Design the compound gear that takes a servo motor's drive and passes it on, turning freely on a fixed 2 mm steel pin at up to 2,390 rpm. Heights are from its lower face, which runs 0.1 mm above a fixed thrust face. A brass pinion of 9 teeth, module 0.3, shift 0.45, drives it from 9.6 mm away, between −0.2 and 2.3 mm, at 55:9. It drives a nylon wheel of 51 teeth, module 0.3, shift −0.14, also 9.6 mm away, between 1.6 and 3.4 mm, at 51:12. Another gear's end lies above it at 3.9 mm, and a fixed 5 mm post stands 11.5 mm from its axis. Stall puts 19 mN m through it. It runs greased, in air from dry to damp, and 300,000 are needed a year.

Both rows of teeth are moulded as one piece in PA6, which runs quietly on a steel pin and costs little at 300,000 a year.

The 55-tooth wheel is only 1.1 mm thick. Its load is about 19 / 8.25 = 2.3 N, and the next wheel passes over it 0.5 mm above. Its tip radius of 8.4 mm clears the post by 0.6 mm. The 12-tooth pinion carries about 10 N and rises to 3.8 mm, past the full face of its mate and 0.1 mm short of the gear above.

Nylon grows as it takes up moisture. The wheel's profile shift of −0.6 leaves the mesh room for that, so it does not bind in damp air.

The plastic enters all round the bore on the lower face. A gate stub there would use up the end play, so a countersink 3.2 mm across removes it. The bore is moulded small and reamed to 2.03 mm in the same jig, which keeps the two concentric.

The model, in build123d:

```python
"""First gear."""

import math
from build123d import *

LEAD_IN, FINE_LEAD_IN = 0.3, 0.15
RUNNING_FIT = 0.03  # of the gears on their pins; the bores are reamed after moulding
STAGE_1 = dict(module=0.3, pinion=9, wheel=55, pinion_shift=0.45, wheel_shift=-0.6, face=1.1)
STAGE_2 = dict(module=0.3, pinion=12, wheel=51, pinion_shift=0.45, wheel_shift=-0.14, face=1.8)
PRESSURE_ANGLE = 20
BACKLASH = 0.06  # at each mesh once the nylon has swollen: 0.2 module
TOOTH = {"pinion": (0.9, -1.0, -1.25), "wheel": (1.0, -0.7, -1.15)}
DECK, GEAR_GAP, CASE_GAP = 21.2, 0.5, 0.4  # gaps between two gears, and between a gear and what stands still
END_PLAY = 0.1
GEAR_1_Z = DECK + CASE_GAP
GEAR_2_Z = GEAR_1_Z + STAGE_1["face"] + GEAR_GAP
GEAR_3_Z = GEAR_2_Z + STAGE_2["face"] + GEAR_GAP
GATE_1_D = 3.2
CENTRE_PIN = dict(d=2.0, length=19.8, z=18.3, boss=4.4)
BOTTOM = (Align.CENTER, Align.CENTER, Align.MIN)


def polar(radius, degrees):
    return radius * math.cos(math.radians(degrees)), radius * math.sin(math.radians(degrees))


def tooth_radii(stage, member):
    """The radii of the tip, of the start of the root fillet and of the root."""
    return [stage["module"] * (stage[member] / 2 + stage[f"{member}_shift"] + height) for height in TOOTH[member]]


def toothed(stage, member, mesh_angle):
    """Involute teeth with round roots. At mesh_angle a pinion has a tooth and a wheel has a gap."""
    module, count, shift = stage["module"], stage[member], stage[f"{member}_shift"]
    alpha, pitch_r, step = math.radians(PRESSURE_ANGLE), module * count / 2, 360 / count
    base_r, (tip_r, fillet_r, root_r) = pitch_r * math.cos(alpha), tooth_radii(stage, member)
    foot_r = max(base_r, fillet_r)
    mid_r = (2 * foot_r + tip_r) / 3
    thickness = module * (math.pi / 2 + 2 * shift * math.tan(alpha)) - BACKLASH / 2

    def flank(radius, angle, side):
        roll = math.acos(base_r / radius)
        half = thickness / (2 * pitch_r) + math.tan(alpha) - alpha - math.tan(roll) + roll
        return polar(radius, angle + side * math.degrees(half))

    with BuildSketch(mode=Mode.PRIVATE) as sketch:
        with BuildLine():
            for k in range(count):
                at = mesh_angle + step * (k if member == "pinion" else k + 0.5)
                ThreePointArc(*(flank(r, at, -1) for r in (foot_r, mid_r, tip_r)))
                Line(flank(tip_r, at, -1), flank(tip_r, at, 1))
                ThreePointArc(*(flank(r, at, 1) for r in (tip_r, mid_r, foot_r)))
                ThreePointArc(flank(foot_r, at, 1), polar(root_r, at + step / 2), flank(foot_r, at + step, -1))
        make_face()
    return sketch.sketch


def lead_in(x, y, z, diameter, way, size=LEAD_IN):
    """The 45 degree mouth of a hole that runs from z upward (way 1) or downward (way -1)."""
    with BuildPart(mode=Mode.PRIVATE) as mouth:
        with Locations(Plane(origin=(x, y, z), z_dir=(0, 0, way))):
            Cone(diameter / 2 + size, diameter / 2 - size, 2 * size, align=BOTTOM)
    return mouth.part


height, bore = GEAR_3_Z - END_PLAY - GEAR_1_Z, CENTRE_PIN["d"] + RUNNING_FIT
with BuildPart() as gear:
    extrude(toothed(STAGE_1, "wheel", 180), amount=STAGE_1["face"])
    extrude(toothed(STAGE_2, "pinion", 180), amount=height)
    Hole(bore / 2)
    add(lead_in(0, 0, height, bore, -1, FINE_LEAD_IN), mode=Mode.SUBTRACT)
    add(lead_in(0, 0, 0, bore, 1, (GATE_1_D - bore) / 2), mode=Mode.SUBTRACT)

result = gear.part
```
